- Keeps the wrist unit of a prosthetic arm in its housing, and lets it out for service.
- The housing has a 42 mm bore with a groove 43.4 mm across and 1.0 mm wide.
- The unit's flat end face, 42 mm across with a 0.2 mm chamfer, lies 0.95 mm inside the groove's outer wall. The part must spring home at any tolerance.
- The hand is pushed in through the middle. Its balls stand out to 38.6 mm across and must pass.
- Load: 250 N pull along the axis, toward the groove's outer wall.
- Sweat and rain get in.
- Fitted and removed from the open end with pliers; 2,000 a year.

The part has to shrink through a 42 mm bore and open into the groove, so it is a split ring of stainless spring steel. It is flat, so a laser cuts it from strip and tumbling breaks the edges.

- **Thickness 0.8 mm.** This leaves 0.15 mm to the unit's end face, so the ring always finds its groove.
- **Outside 43.3 mm.** It stands 0.65 mm deep in the groove all round.
- **Inside 38.9 mm.** The balls pass with 0.15 mm a side, and the unit's face still rests on 1.3 mm of ring.
- **Gap 9 mm.** Closing from 43.3 to 42 mm takes π × 1.3 = 4.1 mm of it.
- **Two 0.8 mm plier holes** lie mid-width, 18° either side of the gap's middle. The finest common circlip pliers have 0.9 mm tips, which don't go in, so fitting and service each need a pair with its tips ground to 0.7 mm.

The pull shears about (132 − 9) × 0.8 = 98 mm², so 250 N gives under 3 MPa.

The part in FreeCAD (millimetres):

```python
"""Retaining ring."""

import FreeCAD as App
import Part
from FreeCAD import Vector
from math import cos, radians, sin, sqrt


def polar(radius, angle):
    return Vector(radius * cos(radians(angle)), radius * sin(radians(angle)), 0)


RETAINER = (43.3, 38.9, 0.8, 9)
PLIER_HOLES, PLIER_HOLE = [polar(20.55, 90 + turn) for turn in (-18, 18)], 0.8

outside, inside, thick, gap = RETAINER

# Open ring, with the sides of the gap parallel to Y
x = gap / 2
y_out = sqrt((outside / 2) ** 2 - x ** 2)
y_in = sqrt((inside / 2) ** 2 - x ** 2)
profile = Part.Wire([
    Part.Arc(Vector(-x, y_out, 0), Vector(0, -outside / 2, 0), Vector(x, y_out, 0)).toShape(),
    Part.LineSegment(Vector(x, y_out, 0), Vector(x, y_in, 0)).toShape(),
    Part.Arc(Vector(x, y_in, 0), Vector(0, -inside / 2, 0), Vector(-x, y_in, 0)).toShape(),
    Part.LineSegment(Vector(-x, y_in, 0), Vector(-x, y_out, 0)).toShape(),
])
ring = Part.Face(profile).extrude(Vector(0, 0, thick))

for centre in PLIER_HOLES:
    ring = ring.cut(Part.makeCylinder(PLIER_HOLE / 2, thick + 2, centre - Vector(0, 0, 1)))

result = ring
Part.show(result)
```
